- The turning face of a small pneumatic rotary table, to which customers bolt grippers.
- Datum: tool face and axis; depths run downward.
- Tool: M3 screws on a 21 circle, a 14 mm spigot up to 3 long, and a 2 mm pin on the same circle.
- Upper main bearing: inner ring 15 bore, top at depth 9.0, to be pressed down inside a 16.8 circle.
- Sleeve in that bearing: top at depth 10.8; it must not be touched.
- Pinion head: top at depth 11.7, 2.6 thick, with four M2.5 threads at radius 4.1. A 2 mm pin at radius 4.3, midway between two threads, rises to depth 8.7.
- Fixed bearing cap: 29.5 across, top at depth 5.7, throat 17.6. Its rim has a vee groove every 90 degrees, to read the angle against.
- Loads: 45 N thrust, 32 N sideways, 1.2 N m tilt, 0.9 N m torque at a landing.
- The angle should be readable by eye. 3,000 a year.

Nearly every surface is round about one axis, so the table is turned from 6061-T6, then drilled, milled, engraved and anodised.

The disc is 29 across and 5.3 thick, which leaves 0.4 over the bearing cap. Below it a 16.8 neck passes the throat and ends in a shoulder at depth 9.0 that presses on the inner ring. A 15 mm spigot, 1.4 long, centres the table in that ring and stops 0.4 above the sleeve, so the screws load the bearings and nothing else.

The screws work from above. Their 2.5 high heads sit in a recess 6.3 deep, 0.8 below the floor of the 14 mm tool register. That leaves 4.1 of metal under them. The timing pin enters a blind hole from below, so it can't come out.

Eight M3 holes give the tool 45 degree steps, with a pin slot midway between two. The holes go right through the disc, and a tool screw that enters more than 5.7 jams the table against the fixed cap, so the customer's drawing limits it to 5.3. Such a screw ends flush with the disc's underside, 0.4 clear of the cap. Ticks every 5 degrees, longer at each hole, show the angle.

CAD program (FreeCAD, mm):

```python
"""Table. The tool face lies at z = 0."""

import math
import FreeCAD as App
import Part
from FreeCAD import Vector

DRILL_POINT = 140
EDGE = 0.2  # broken edges and countersinks
LEAD_IN = 0.3  # chamfer on shaft ends and seats
PIN_SLOT_W = 2
PIN_SLOT_L = 3
MAIN_D, MAIN_B = 15, 4
MAIN_Z = 16.5
MAIN_TOP = MAIN_Z + 2 * MAIN_B  # the pair may be 0.1 narrower
INNER_SHOULDER_D = 16.8
TABLE_D, TABLE_T, TABLE_TOP, TABLE_CHAMFER = 29, 5.3, 33.5, 0.5
TOOL_HOLES, TOOL_HOLE_R, TOOL_THREAD = 8, 10.5, 3  # customer's drawing: screws enter 5.3 at most, as the fixed cap lies at 5.7
TABLE_SLOT_ANGLE, TABLE_SLOT_DEPTH = 112.5, 3
REGISTER_D, REGISTER_DEPTH, REGISTER_CHAMFER = 14, 3, 0.4  # 14 H8 register for the tool
RECESS_D, RECESS_DEPTH = 13.2, 6.3
DIMPLE_D = 1.4
TICKS, TICK_DEPTH, TICK_SHORT, TICK_LONG = 72, 0.15, 2, 2.8
TABLE_SCREWS, TABLE_SCREW_R = 4, 4.1
TABLE_SCREW_CLEAR_D = 2.7
SPIGOT_L = 1.4
TABLE_SHOULDER = TABLE_TOP - MAIN_TOP
TABLE_H = TABLE_SHOULDER + SPIGOT_L
PIN_R = 4.3
PIN_ANGLE = 135
PIN_SLIP_D, PIN_DRILL_D = 2.02, 1.8  # a push fit in the pinion and a slip fit in the table, shut in between the two
PIN_SLIP_DEPTH, PIN_CHIP_ROOM = 2.2, 0.6

ORIGIN, X, Z = Vector(0, 0, 0), Vector(1, 0, 0), Vector(0, 0, 1)


def polar(radius, degrees):
    return radius * math.cos(math.radians(degrees)), radius * math.sin(math.radians(degrees))


def half_section(*points):
    """A face through (radius, z) points, to revolve about z."""
    return Part.Face(Part.makePolygon([Vector(x, 0, z) for x, z in points + points[:1]]))


def point_length(d, angle=DRILL_POINT):
    return 0 if angle == 180 else d / 2 / math.tan(math.radians(angle / 2))


def stepped_hole(d, depth, drill_d, drill_depth, angle=DRILL_POINT, sink=EDGE):
    """A countersunk hole down from z = 0, tapped or reamed to d, with its drilling below."""
    return half_section((0, 0), (d / 2 + sink, 0), (d / 2, -sink), (d / 2, -depth), (drill_d / 2, -depth),
                        (drill_d / 2, -drill_depth),
                        (0, -drill_depth - point_length(drill_d, angle))).revolve(ORIGIN, Z, 360)


r = TABLE_D / 2
table = half_section(
    (0, -TABLE_H), (MAIN_D / 2 - LEAD_IN, -TABLE_H), (MAIN_D / 2, LEAD_IN - TABLE_H), (MAIN_D / 2, -TABLE_SHOULDER),
    (INNER_SHOULDER_D / 2, -TABLE_SHOULDER), (INNER_SHOULDER_D / 2, -TABLE_T),
    (r - EDGE, -TABLE_T), (r, EDGE - TABLE_T), (r, -TABLE_CHAMFER), (r - TABLE_CHAMFER, 0),
    (REGISTER_D / 2 + REGISTER_CHAMFER, 0), (REGISTER_D / 2, -REGISTER_CHAMFER), (REGISTER_D / 2, -REGISTER_DEPTH),
    (RECESS_D / 2, -REGISTER_DEPTH), (RECESS_D / 2, -RECESS_DEPTH),
    (DIMPLE_D / 2, -RECESS_DEPTH), (0, -RECESS_DEPTH - DIMPLE_D / 2)).revolve(ORIGIN, Z, 360)

# Tool holes and pin slot
tool_hole = half_section(
    (0, 0), (TOOL_THREAD / 2 + EDGE / 2, 0), (TOOL_THREAD / 2, -EDGE / 2),
    (TOOL_THREAD / 2, -TABLE_H), (0, -TABLE_H)).revolve(ORIGIN, Z, 360)
cuts = [tool_hole.translated(Vector(*polar(TOOL_HOLE_R, i * 360 / TOOL_HOLES), 0)) for i in range(TOOL_HOLES)]

w = PIN_SLOT_W / 2
x1 = TOOL_HOLE_R - PIN_SLOT_L / 2 + w
x2 = TOOL_HOLE_R + PIN_SLOT_L / 2 - w
slot = Part.Face(Part.Wire([
    Part.LineSegment(Vector(x1, -w, 0), Vector(x2, -w, 0)).toShape(),
    Part.Arc(Vector(x2, -w, 0), Vector(x2 + w, 0, 0), Vector(x2, w, 0)).toShape(),
    Part.LineSegment(Vector(x2, w, 0), Vector(x1, w, 0)).toShape(),
    Part.Arc(Vector(x1, w, 0), Vector(x1 - w, 0, 0), Vector(x1, -w, 0)).toShape(),
]))
cuts.append(slot.extrude(Vector(0, 0, -TABLE_SLOT_DEPTH)).rotated(ORIGIN, Z, TABLE_SLOT_ANGLE))

# Screws and pin into the pinion
for i in range(TABLE_SCREWS):
    x, y = polar(TABLE_SCREW_R, i * 360 / TABLE_SCREWS)
    cuts.append(Part.makeCylinder(TABLE_SCREW_CLEAR_D / 2, TABLE_H + 1, Vector(x, y, -TABLE_H - 1)))
pin_hole = stepped_hole(PIN_SLIP_D, PIN_SLIP_DEPTH, PIN_DRILL_D, PIN_SLIP_DEPTH + PIN_CHIP_ROOM)
cuts.append(pin_hole.rotated(ORIGIN, X, 180).translated(Vector(*polar(PIN_R, PIN_ANGLE), -TABLE_H)))

table = table.cut(cuts)

tick = Part.Face(Part.makePolygon([
    Vector(r + TICK_DEPTH, 0, -TABLE_T), Vector(r, TICK_DEPTH, -TABLE_T), Vector(r - TICK_DEPTH, 0, -TABLE_T),
    Vector(r, -TICK_DEPTH, -TABLE_T), Vector(r + TICK_DEPTH, 0, -TABLE_T)]))
ticks = []
for i in range(TICKS):
    length = TICK_SHORT if i % (TICKS // TOOL_HOLES) else TICK_LONG
    ticks.append(tick.extrude(Vector(0, 0, length)).rotated(ORIGIN, Z, i * 360 / TICKS))

result = table.cut(ticks)
Part.show(result)
```
